Cables rise through the middle of a robot's waist joint, past gears that run in grease. This part stands still between the two.

Datum is the underside of the gear unit, z up. Below it, the cast base has a 40 mm bore with a recess 52.2 mm wide and 3 mm deep at its top. Above it, the gears turn round a 44 mm hole. From z 74 to 81 a lip seal for a 40 mm shaft turns round this part at up to 175°/s. A rubber cable clamp begins at z 82, and the flange of a plastic liner, 1 mm thick, lies under it. The liner is 35.9 mm outside and its flange 39.5 mm, and it is in place before the seal comes down over the tube. No grease may get down into the base. Only rubbing cables load the part. 100 a year.

The seal wants a smooth round 40 mm surface and the liner a 36 mm bore, so this is a thin turned tube with 2 mm walls. I turn it from C45 bar in two chuckings. Turning leaves a fine spiral that can carry grease under the lip, so the seal's track is then polished without feed, to Ra 0.2 to 0.8. At 175°/s the seal rubs at only 0.06 m/s, so the surface needs no hardening.

The tube ends at z 80.7, which leaves 0.3 mm beside the liner's flange. The seal comes down over that end lip first, and a 1 mm chamfer wouldn't lead it on safely: it would narrow the end only to 38 mm, where a seal for 40 mm wants about 37. So the chamfer is 1.5 mm deep and 2.6 mm long, which brings the end to 37 mm. It begins at z 78.1, about 2 mm above the line where the lip runs. The bore's edge there is broken by only 0.2 mm, which leaves 0.3 mm of flat end. The liner's square flange of 39.5 mm would still cover the chamfer, so I ask the liner's designer to trim it to 37 mm, at which it still rests on the flat end. That must be done before a seal goes on. The tube passes the gears with 2 mm all round.

A flange of 52 mm sits in the base's recess. Its top stays 0.3 mm under the gear unit, so it never holds that off its seat, yet it can't climb out. Below it a 9 mm tail, 0.1 mm under size, enters the bore. Retaining compound fills that gap, holds the tube and seals it against grease.

CAD program (CadQuery, mm):

```python
"""J1 cable tube."""

import cadquery as cq

RECESS = 3
TURRET_Z = 255
CHAMBER_TOP = 296
J1_FACE = -33
J1_TUBE = 40
J1_TUBE_BORE = 36
J1_TUBE_FLANGE = 52
J1_TUBE_TAIL = 12
J1_TUBE_LEAD = (1.5, 2.6)  # depth and length of the top chamfer, which leads the seal's lip on from 37 mm
J1_LINER_FLANGE = 1
J1_SEAL = (40, 52, 7)
J1_GRIP_Z = CHAMBER_TOP + J1_SEAL[2] + 1

J1_TUBE_Z = TURRET_Z + J1_FACE
J1_TUBE_TOP = J1_GRIP_Z - J1_TUBE_Z - J1_LINER_FLANGE - 0.3

# bonded into the base, with its flange just under the reducer
r, bore, top, (deep, long) = (J1_TUBE - 0.1) / 2, J1_TUBE_BORE / 2, J1_TUBE_TOP, J1_TUBE_LEAD
result = (
    cq.Workplane("XZ")
    .polyline([
        (bore, -J1_TUBE_TAIL + 0.5),
        (bore + 0.5, -J1_TUBE_TAIL),
        (r - 0.5, -J1_TUBE_TAIL),
        (r, -J1_TUBE_TAIL + 0.5),
        (r, -RECESS),
        (J1_TUBE_FLANGE / 2, -RECESS),
        (J1_TUBE_FLANGE / 2, -0.3),
        (J1_TUBE / 2, -0.3),
        (J1_TUBE / 2, top - long),
        (J1_TUBE / 2 - deep, top),
        (bore + 0.2, top),
        (bore, top - 0.2),
    ])
    .close()
    .revolve(360, (0, 0, 0), (0, 1, 0))
)
```
